Two upright sides carry a 190 kg robot above its sled; design one that serves for both. Datum: middle of the side at ground level, x toward the head, z up, in mm.

It stands on plates at z 272, held from below by M8 screws at x ±244.8 and ±274.8. The robot's mounting plate lies on it at 41°, rising toward the head, with M8 screws at (−140, 535), (−95, 575) and (−49.5, 614). On the head side a shelf with 4 kg of radios slopes down at 52° from (35, 625), with M8 screws 175 and 385 along it. A stiffening bar is fixed to the outer face by five M8 screws, 35 apart, 34 below the mounting plate.

Behind the side is a panel with a 60 mm knob at x 7, z 461, which sticks out through it. With the robot's leg stretched, each side bears 0.95 kN and up to 300 N m toward the foot. Two a year, indoors.

The load comes in at the top and leaves at two feet far apart, so the side is an A-frame. I cut it in one piece from 15 mm mild steel plate by laser. A welded frame would need a fixture and would pull out of true.

The legs slope at 52°, so the head-side leg directly forms the seat of the shelf. Each is 65 mm wide. If one leg alone took the 300 N m, it would see 300,000 / 10,560 mm³ = 28 MPa. The open triangle between them lets the knob through and keeps the panel within reach. Its top corner has a radius of 25 mm.

At the top the edge is cut at 41° to seat the mounting plate over 175 mm.

All plates screw into the edges, with M8 threads 15 to 16 mm deep. The 15 mm thickness leaves 3.5 mm of steel on either side of them. The bar's five threads go right through the face.

CAD program (FreeCAD, mm):

```python
"""Cradle side, drawn flat: x toward the head, y the height over the ground (the brief's z), z through the plate's thickness."""

import math
import FreeCAD as App
import Part
from FreeCAD import Vector

SHOULDER_X = -45
SHOULDER_Z = 915
PITCH = {2: 0.4, 2.5: 0.45, 3: 0.5, 4: 0.7, 5: 0.8, 6: 1, 8: 1.25, 10: 1.5, 12: 1.75, 14: 2, 16: 2, 20: 2.5}


def sin(degrees):
    return math.sin(math.radians(degrees))


def cos(degrees):
    return math.cos(math.radians(degrees))


def outline(corners, thickness):
    """A plate on XY through corners (u, v), or (u, v, fillet radius)."""
    points = [Vector(c[0], c[1], 0) for c in corners]
    plate = Part.Face(Part.makePolygon(points + points[:1])).extrude(Vector(0, 0, thickness))
    for u, v, radius in (c for c in corners if len(c) == 3):
        middle = Vector(u, v, thickness / 2)
        edge = min(plate.Edges, key=lambda e: e.CenterOfMass.distanceToPoint(middle))
        plate = plate.makeFillet(radius, [edge])
    return plate


def cut_cylinders(part, face, points, d, depth):
    """Holes into a face: a placement whose z points out of the piece."""
    inward = face.Rotation.multVec(Vector(0, 0, -1))
    return part.cut([Part.makeCylinder(d / 2, depth, face.multVec(Vector(x, y, 0)), inward) for x, y in points])


def tap(part, face, points, m, depth, through=False):
    """Tapped holes; a blind one is drilled two pitches deeper."""
    part = cut_cylinders(part, face, points, m, depth)
    if not through:
        part = cut_cylinders(part, face, points, tap_drill(m), depth + 2 * PITCH[m])
    return part


def tap_drill(m):
    return round(m - PITCH[m], 2) if m < 4 else round(m - PITCH[m] + 0.01, 1)


PACK_SLOPE, PACK_POINT = 41, (-254, -456)


def on_slope(u, v):
    """From the robot's shoulder axis: a point u up the slope of its backpack, which lies on the mounting plate, from the backpack's lowest corner, and v inside it."""
    return PACK_POINT[0] + u * cos(PACK_SLOPE) - v * sin(PACK_SLOPE), PACK_POINT[1] + u * sin(PACK_SLOPE) + v * cos(PACK_SLOPE)


PLATE = 12


def edge_face(origin, normal):
    """A face along the edge of a plate that lies in XY; its x runs along the edge, its y through the plate."""
    rotation = App.Rotation(Vector(-normal[1], normal[0], 0), Vector(0, 0, 1), Vector(*normal, 0), "ZXY")
    return App.Placement(Vector(*origin, 0), rotation)


BEAM = (40, 70, 8)
RAIL = (30, 40, 8)
FRAME_Z = 150
FRAME_TOP = FRAME_Z + BEAM[1]
RAIL_TOP = FRAME_TOP + RAIL[1]
CRADLE_X = -53
CRADLE_TOP = 625
CRADLE_FLAT = 35
CRADLE_SLOPE = 52
CRADLE_BAR = 65
CRADLE_T = 15
CRADLE_Z = RAIL_TOP + PLATE
CRADLE_SPAN = CRADLE_FLAT + (CRADLE_TOP - CRADLE_Z) / math.tan(math.radians(CRADLE_SLOPE))
CRADLE_FOOT = CRADLE_BAR / sin(CRADLE_SLOPE)
FOOT_BOLTS = (CRADLE_SPAN - 36, CRADLE_SPAN - 66)  # from the cradle's middle
MOUNT_PLATE, MOUNT_SCREWS = (100, 285), (130, 190, 250)  # up the backpack's slope
STRAP_SCREWS = (-70, -35, 0, 35, 70)
STRAP_IN = 34
SHELF_SCREWS = (175, 385)


def both_ways(stations):
    return [side * s for s in stations for side in (1, -1)]


def pack_edge(u):
    """A point of the cradle's edge under the mount plate, from the cradle's middle and the floor."""
    x, z = on_slope(u, -PLATE)
    return x + SHOULDER_X - CRADLE_X, z + SHOULDER_Z


def strap_frame():
    """On the cradle side's face z = 0."""
    middle = App.Placement(Vector(*pack_edge(sum(MOUNT_PLATE) / 2 - 12), 0), App.Rotation(Vector(0, 0, 1), PACK_SLOPE))
    return middle * App.Placement(Vector(0, -STRAP_IN, 0), App.Rotation())


inner = CRADLE_SPAN - CRADLE_FOOT
low, high = pack_edge(MOUNT_PLATE[0] + 5), pack_edge(MOUNT_PLATE[1] - 5)
notch = low[1] - 40
part = outline([(-CRADLE_SPAN, CRADLE_Z), (-inner, CRADLE_Z), (0, CRADLE_Z + inner * math.tan(math.radians(CRADLE_SLOPE)), 25), (inner, CRADLE_Z), (CRADLE_SPAN, CRADLE_Z),
                (CRADLE_FLAT, CRADLE_TOP, 15), (*high, 4), (*low, 4), (-CRADLE_FLAT - (CRADLE_TOP - notch) / math.tan(math.radians(CRADLE_SLOPE)), notch, 8)], CRADLE_T)
part = tap(part, edge_face((0, CRADLE_Z), (0, -1)), [(x, CRADLE_T / 2) for x in both_ways(FOOT_BOLTS)], 8, 15)
part = tap(part, edge_face(pack_edge(0), (-sin(PACK_SLOPE), cos(PACK_SLOPE))), [(-u, CRADLE_T / 2) for u in MOUNT_SCREWS], 8, 15)
part = tap(part, edge_face((CRADLE_FLAT, CRADLE_TOP), (sin(CRADLE_SLOPE), cos(CRADLE_SLOPE))), [(-s, CRADLE_T / 2) for s in SHELF_SCREWS], 8, 16)
strap_face = strap_frame() * App.Placement(Vector(0, 0, CRADLE_T), App.Rotation())
part = tap(part, strap_face, [(x, 0) for x in STRAP_SCREWS], 8, CRADLE_T, through=True)

result = part
Part.show(result)
```
